When a lathe's tailstock quill is wound back, its screw pushes the tapered tool out by the tail. This part is that tail: it takes the push and shuts the tool's hollow shank against coolant and chips. The shank's end face is the datum. It is Ø14.8 outside and has an M10 thread, 20 mm deep, behind a 60° centre seat that opens to Ø11. The screw must meet a face 5 mm beyond the datum, where the quill's socket has narrowed to Ø14.6, and only the shank may touch the socket. A toolroom must be able to remove the part with a common key, from the tail. 5,000 are needed a year.

The ejector screw's push should go into the shank and not through the thread. The head therefore sits flat on the shank's end, on the ring between Ø11 and Ø13.5, about 48 mm². At Ø13.5 it stays 0.5 mm clear of the socket all round.

C45 is turned and threaded from bar, then quenched and tempered so that the screw does not bruise the face, and blackened.

The M10 shank is 16 mm long, which engages about 12 mm of thread and stops 4 mm short of the end of the tapped hole. A relief 3 mm wide under the head lets the thread run out, so that the head can seat.

A 5 mm hexagon socket, 3 mm deep, is broached into the head. Its Ø5.1 pilot hole goes 0.5 mm deeper, plus the drill's point, to hold the chips.

CAD program (build123d, mm):

```python
"""Plug."""

import math
from build123d import *

POINT_ANGLE = 60  # cone_h's default, not used on this part
PLUG_D, PLUG_H, PLUG_CHAMFER = 13.5, 5, 0.5
PLUG_THREAD = 10
PLUG_L = 16
PLUG_RELIEF_W, PLUG_RELIEF_D = 3, 7.8
SOCKET_AF, SOCKET_DEPTH = 5, 3  # for a 5 mm hexagon key
PILOT_D, PILOT_DEPTH = 5.1, 3.5  # leaves chip room under the socket
DRILL_POINT = 140  # ends blind holes
BASE = (Align.CENTER, Align.CENTER, Align.MIN)


def tan(degrees):
    return math.tan(math.radians(degrees))


def cone_h(d, angle=POINT_ANGLE):
    return d / 2 / tan(angle / 2)


def rim(part, d, z):
    """The circular edge of that diameter at that place."""
    return [e for e in part.edges().filter_by(GeomType.CIRCLE) if abs(2 * e.radius - d) < 0.01 and abs(e.arc_center.Z - z) < 0.01]


with BuildPart() as plug:
    Cylinder(PLUG_D / 2, PLUG_H, align=BASE)
    with Locations((0, 0, -PLUG_L)):
        Cylinder(PLUG_RELIEF_D / 2, PLUG_L, align=BASE)
        Cylinder(PLUG_THREAD / 2, PLUG_L - PLUG_RELIEF_W, align=BASE)
    chamfer(rim(plug, PLUG_D, PLUG_H), PLUG_CHAMFER)
    chamfer(rim(plug, PLUG_THREAD, -PLUG_L), (PLUG_THREAD - PLUG_RELIEF_D) / 2)
    with BuildSketch(Plane.XY.offset(PLUG_H)):
        RegularPolygon(SOCKET_AF / 2, 6, major_radius=False)
    extrude(amount=-SOCKET_DEPTH, mode=Mode.SUBTRACT)
    with Locations((0, 0, PLUG_H - PILOT_DEPTH)):
        Cylinder(PILOT_D / 2, PILOT_DEPTH, align=BASE, mode=Mode.SUBTRACT)
        Cone(PILOT_D / 2, 0, cone_h(PILOT_D, DRILL_POINT), rotation=(180, 0, 0), align=BASE, mode=Mode.SUBTRACT)

result = plug.part
```
